A hose nut has to swivel on the lower end of a sprinkler's aluminium water pipe, and this part holds it there and passes the water. The pipe is 22 mm outside; from its end the bore is 19 mm for 7.5 mm, with a lead-in that opens to 19.6 mm, and is then tapped M18 x 1 to a depth of 22 mm. The nut hangs by an inner web 3 mm thick with a 21 mm hole and needs 0.6 mm of end float below the pipe, a hose washer 25.4 mm across with a 15.9 mm hole seals against the part's lower face, a surge of 8.3 bar pulls the nut down with about 420 N, and 100,000 are made a year for wet outdoor use.

Two sealing faces, a fine thread and a groove, all on one axis, make this a turned part. I use 6061 bar, clear anodised, because the pipe is aluminium too.

A 24 mm flange, 3 mm thick, carries the nut's web on its upper side and the hose washer on its lower. The web bears on about 100 mm², so 420 N gives about 4 MPa. Above it a 20.6 mm neck, 3.6 mm long, stops against the pipe's end and leaves the 3 mm web its 0.6 mm of float.

Next comes an 18.9 mm land with a groove 16.6 mm across and 2 mm wide. In the 19 mm bore this leaves 1.2 mm for a 1.5 mm O-ring, a 20% squeeze. The M18 x 1 thread lies beyond, behind a relief.

The nut hides the outside, so no spanner can reach it. I broach a 10 mm hexagon right through the bore: a key from below tightens the part, and the water keeps a 10 mm passage.

The part in CadQuery (millimetres):

```python
"""Inlet tail. Screwed into the riser, the water pipe, up to its shoulder with a hexagon key; its flange holds the swivel nut and seats the hose washer. z = 0 is its lower face; the pipe's end is at z = 6.6."""

import math

import cadquery as cq

TAIL_FLANGE, TAIL_T, TAIL_NECK, TAIL_D, TAIL_LAND, TAIL_THREAD, TAIL_THREAD_L, TAIL_KEY = 24, 3, 20.6, 19, 7, 18, 13, 10  # M18 x 1 into the riser
GLAND_D = 16.6
GLAND_W = 2
NUT_WEB = 3
NUT_FLOAT = 0.6
TAIL_SHOULDER = TAIL_T + NUT_WEB + NUT_FLOAT
FINE_PITCH = 1
FINE_RELIEF = 2


def turned(*outline):
    """A solid of revolution about z from (diameter, z) corners."""
    return (
        cq.Workplane("XZ")
        .polyline([(d / 2, z) for d, z in outline])
        .close()
        .revolve(360, (0, 0), (0, 1))
    )


def fine_thread(d, z, length):
    """Corners of a relief and a thread that rise from a shoulder at z."""
    neck = d - 1.4 * FINE_PITCH
    return [(neck, z), (neck, z + FINE_RELIEF), (d, z + FINE_RELIEF), (d, z + length - 0.7), (neck, z + length)]


GLAND_Z = TAIL_SHOULDER + TAIL_LAND / 2
TAIL_OUTSIDE = [(TAIL_FLANGE, TAIL_T), (TAIL_NECK, TAIL_T), (TAIL_NECK, TAIL_SHOULDER), (TAIL_D - 0.1, TAIL_SHOULDER), (TAIL_D - 0.1, TAIL_SHOULDER + TAIL_LAND)]
TAIL_SCREW = fine_thread(TAIL_THREAD, TAIL_SHOULDER + TAIL_LAND, TAIL_THREAD_L)
TAIL_L, TAIL_BORE = TAIL_SCREW[-1][1], TAIL_KEY + 0.2

gland = (
    cq.Workplane("XY", origin=(0, 0, GLAND_Z - GLAND_W / 2))
    .circle(TAIL_FLANGE / 2)
    .circle(GLAND_D / 2)
    .extrude(GLAND_W)
)
key = cq.Workplane("XY").polygon(6, (TAIL_KEY + 0.1) / math.cos(math.pi / 6)).extrude(TAIL_L)

result = (
    turned((TAIL_BORE, 0), (TAIL_FLANGE, 0), *TAIL_OUTSIDE, *TAIL_SCREW, (TAIL_BORE, TAIL_L))
    .cut(gland)
    .cut(key)
)
```
